One shaft drives both legs of a toy robot through two plastic eccentrics. Taking the middle of the shaft as zero, the eccentrics' bores begin 11.7 mm out on each side and end in a floor at 28.5 mm. Both must be driven without slip and stand half a turn apart. Between them sit a clutch disc that turns with the shaft, a gear that runs loose on it in a round 4.68 mm bore, and a spring. These three must stay between stops at 10.9 mm on each side, against 12.4 N.

The torque is 0.10 N·m at 47 rpm. If a child pulls a foot, 311 N acts on one eccentric 27 mm out, 5 mm beyond the end of its bearing. We build 100,000 toys a year, each with one such shaft.

A hexagon drives disc and eccentrics by its shape, so no keys or flats need cutting. With 4 mm across flats its corners measure 4.62 mm, which lets the gear turn freely in its round bore. Bright hexagon bar of free-cutting steel only has to be sawn to 57 mm and turned at the ends and grooves.

The foot pull decides the strength: 311 N x 5 mm = 1.6 N·m on a section of 6.7 mm³ gives about 230 MPa, even if the plastic round it carries nothing. That suits drawn steel.

Two grooves, 3.2 mm in diameter and 0.7 wide, take E-clips whose inner faces stand at 10.9 mm. Torsion there is only about 16 MPa, but the foot pull bends the shaft there too. The bearings have play, so the far one takes the counterforce. Their outer ends lie 44 mm apart, and 1.6 N·m x 33.5/44 = 1.2 N·m reaches the nearer groove. On its 3.2 mm³ that gives about 370 MPa, the highest stress in the shaft. Cold-drawn free-cutting steel of this size yields above 400 MPa, so it holds, but with little to spare: the bar must be ordered cold-drawn, not soft. Both ends are chamfered so they enter the eccentrics' tight bores. A hexagon fits in six positions, so a jig must set the half turn.

The model, in CadQuery:

```python
"""Crankshaft."""

import math

import cadquery as cq

CRANK_CLIP = (3.2, 7, 0.6)
HEX = 4
CRANK_L = 57
CRANK_GROOVE_X, CRANK_GROOVE_W, CRANK_END_D = 10.8, 0.7, 3.2  # two E-clips hold the clutch and its spring together on the crankshaft


def turned(profile):
    """A profile of (radius, height) points, revolved about Z."""
    return cq.Workplane("YZ").polyline(profile).close().revolve(360, (0, 0), (0, 1))


shaft = cq.Workplane("XY").polygon(6, HEX / math.cos(math.pi / 6)).extrude(CRANK_L / 2, both=True)
start, end = CRANK_GROOVE_X, CRANK_GROOVE_X + CRANK_GROOVE_W

# on each side a chamfer, and the groove for an E-clip
chamfer = turned([(CRANK_END_D / 2, CRANK_L / 2), (CRANK_END_D / 2 + 1, CRANK_L / 2 - 1), (CRANK_END_D / 2 + 1, CRANK_L / 2)])
groove = turned([(CRANK_CLIP[0] / 2, start), (HEX, start), (HEX, end), (CRANK_CLIP[0] / 2, end)])
for tool in (chamfer, groove):
    shaft = shaft.cut(tool).cut(tool.mirror("XY"))

result = shaft
```
